Three M3 screws hold each door hinge to a fixed polycarbonate strip, 4.5 mm thick, with the hinge's plate behind it. In front, the screws need a pad that spreads their heads' pull over the plastic and looks tidy to guests.

From a point at half the hinge's length and 20 mm from its pin, with x toward its barrel, the screws are at (2.5, ±24.5) and (−2.5, 0). Their heads are 5.7 mm across. The hinge is 78 mm long, and the strip ends at x 13.3. When somebody leans on the open door, each screw pulls with about 180 N. The pad is wiped with the doors, indoors. With eight hinges to a robot, that makes 16,000 a year.

Under a bare head the 180 N would press on a ring between 5.7 and 3.4 mm diameter, about 16 mm², or 11 MPa. The pad takes that pressure and passes it to the strip over a much larger area.

It is a flat plate of 26 × 78 mm, as long as the hinge. Half its width is 13 mm, so it stays just inside the strip's edge. The plate is 2.5 mm thick, with a raised rim 0.5 mm high round its face. The three holes are 3.4 mm, and their pattern is the same either way up, so the pad fits upper and lower hinges on both sides.

I mould it in opal polycarbonate. It then expands with the strip, and 16,000 a year justify a small mould that gives rim and holes in one shot.

CAD program (FreeCAD, mm):

```python
"""Strip pad."""

import FreeCAD as App
import Part
from FreeCAD import Vector

HINGE_L = 78
PAD_W = 26
HINGE_HOLES = [(2.5, -24.5), (-2.5, 0), (2.5, 24.5)]        # from the pad's middle, toward the barrel and up
STRIP_PAD_T = 2.5
CLEAR = {3: 3.4, 4: 4.5, 5: 5.5, 6: 6.6}        # clearance holes


def rounded_box(width, length, height, radius, z=0):
    """Box centred on the Z axis, standing on z, with rounded upright edges."""
    box = Part.makeBox(width, length, height, Vector(-width / 2, -length / 2, z))
    upright = [e for e in box.Edges if abs(e.Vertexes[0].Z - e.Vertexes[1].Z) > height / 2]
    return box.makeFillet(radius, upright)


pad = rounded_box(PAD_W, HINGE_L, STRIP_PAD_T + 0.5, 2)
holes = [Part.makeCylinder(CLEAR[3] / 2, STRIP_PAD_T + 2, Vector(x, y, -1)) for x, y in HINGE_HOLES]
pad = pad.cut(holes)
pad = pad.cut(rounded_box(PAD_W - 3, HINGE_L - 3, 1, 1, STRIP_PAD_T))

result = pad.removeSplitter()
Part.show(result)
```
